- Stands on the storage under a bed and carries the ledge that bears slatted base and side rail. It is also the back wall of a channel into which fingers reach to open the storage fronts.
- Heights from the floor: storage top at 275 mm, underside of the ledge at 335 mm.
- The bed's side face is the other datum. The channel needs 40 mm of depth from there; the ledge covers 18 to 64 mm.
- Four to a bed, 20,000 a year. Two stand end to end on each side, between end panels 2014 mm apart, and have to line up.
- A sitter presses down with 1100 N anywhere, 1.5 times that in reserve. Supports under the storage top are up to 495 mm apart. The ledge is fixed along a side rail 170 mm deep, which bends with it.
- The ledge must be tied down from above.

Alone over a 495 mm gap, an 18 x 60 mm strip of particleboard would see 1100 x 495 / 4 / 10,800 = 12.6 MPa, more than the roughly 11 MPa it bears. It isn't alone: the deep rail takes most of the bending, and the strip mainly passes weight down. So ordinary 18 mm faced board will do, 1007 mm long and 60 mm high.

Its outer face forms the channel's wall, 40 mm in, and the whole thickness lies under the ledge.

The lower edge has two dowel holes at ±448 to set it in place and two screw pilots at ±256, for screws from below. Two pilots in the upper edge, at ±320, take the screws that tie the ledge down. A dowel hole in each end lines it up with the end panel and the next strip.

Both halves are alike, so all four strips are the same part.

The model, in CadQuery:

```python
"""Recess strip. Carries the ledge. One end is dowelled to the end panel, the other to the next module's strip.

Drawn lying flat: +Y points up in the bed, y = 0 is 305 mm above the floor, and the face at z = -18 is the channel's wall.
"""

import cadquery as cq

LENGTH = 2050
BOARD = 18
INSIDE_L = LENGTH - 2 * BOARD
MODULE_L = INSIDE_L / 2
STRIP_H = 60  # up to the ledge
DOWEL_D = 8
EDGE_DEPTH = 20
PILOT_D = 2.8
PILOT_IN_EDGE = 32
STRIP_DOWEL_AT, STRIP_SCREW_AT, TIE_SCREW_AT = 448, 256, 320

strip = (
    cq.Workplane("XY", origin=(0, 0, -BOARD))
    .box(MODULE_L, STRIP_H, BOARD, centered=(True, True, False))
    .faces("<Y").workplane(centerOption="CenterOfBoundBox")
    .rarray(2 * STRIP_DOWEL_AT, 1, 2, 1)
    .hole(DOWEL_D, EDGE_DEPTH)
    .faces("<X").workplane(centerOption="CenterOfBoundBox")
    .hole(DOWEL_D, EDGE_DEPTH)
    .faces(">X").workplane(centerOption="CenterOfBoundBox")
    .hole(DOWEL_D, EDGE_DEPTH)
    .faces("<Y").workplane(centerOption="CenterOfBoundBox")
    .rarray(2 * STRIP_SCREW_AT, 1, 2, 1)
    .hole(PILOT_D, PILOT_IN_EDGE)
    .faces(">Y").workplane(centerOption="CenterOfBoundBox")
    .rarray(2 * TIE_SCREW_AT, 1, 2, 1)
    .hole(PILOT_D, PILOT_IN_EDGE)
)

result = strip
```
